The patient in a walking robot stands on a metal footplate with a thin force-sensing sheet glued beneath it. Something must protect that sheet and grip a dry clinic floor.

Measured from the foot's middle line and the ankle axis:
- The footplate reaches 225 mm ahead and 80 mm behind. It is about 114 mm wide, with a lobe out to 95 mm on the outer side, under the ankle.
- Four countersunk M6 heads, 13.4 mm across, sit in the plate at 65.5 and 84.5 mm outboard, 10 mm ahead and 47 mm behind. A key must reach them from below without peeling anything off. The sensing sheet is 1 mm thick, with the footplate's outline and a 14 mm hole at each screw.
- One foot may carry the whole 127 kg, about 1,250 N.
- The sensor must feel toe and heel load through the part.
- Left and right feet mirror each other. 200 a year.

Grip and protection both point to rubber, and a flat sheet passes load evenly to the sensor. I make it 5 mm thick and cut it to the footplate's full outline, lobe included, so no edge of the sensing sheet is left to catch. The part is glued on.

Four 14 mm holes line up with the screws. They clear the 13.4 mm heads by 0.3 mm all round, so the ankle can be unbolted with the sole in place. Holes 19 mm apart still leave a 5 mm web between them.

There is no tread pattern or bevel: on dry indoor floors plain rubber grips, and both faces stay alike. The same cut piece therefore turns over for the other foot, and all 200 come from one outline. Cutting from sheet needs no mould, and a worn sole is simply cut again. Peeling the old one off can tear the sensing sheet it is glued to, so keep a new sheet at hand for that job.

The part in CadQuery (millimetres):

```python
"""Sole."""

import cadquery as cq

ANKLE_X = 176
SOLE_T = 5
FOOT_X = 97
ANKLE_SCREWS, KEY_ACCESS = [(x, y) for x in (-13.5, 5.5) for y in (-10, 47)], 14  # the screws come out through sole and sensing sheet


def foot_outline():
    """The left foot about its middle line, with the wing that carries the ankle."""
    wing = ANKLE_X - FOOT_X + 16
    return [(-56, -225, 48), (58, -225, 52), (56, -135, 120), (48, -88, 30), (wing, -52, 15), (wing, 64, 12), (40, 80, 40), (-46, 80, 38), (-46, -90, 150), (-56, -140, 120)]


def ankle_screws():
    return [(ANKLE_X - FOOT_X + x, y) for x, y in ANKLE_SCREWS]


corners = foot_outline()
sole = (
    cq.Workplane("XY")
    .workplane(offset=-SOLE_T / 2)
    .polyline([(u, v) for u, v, radius in corners])
    .close()
    .extrude(SOLE_T)
)
for u, v, radius in corners:
    sole = sole.edges(cq.selectors.NearestToPointSelector((u, v, 0))).fillet(radius)

result = (
    sole.faces(">Z")
    .workplane(origin=(0, 0, 0))
    .pushPoints(ankle_screws())
    .hole(KEY_ACCESS)
)
```
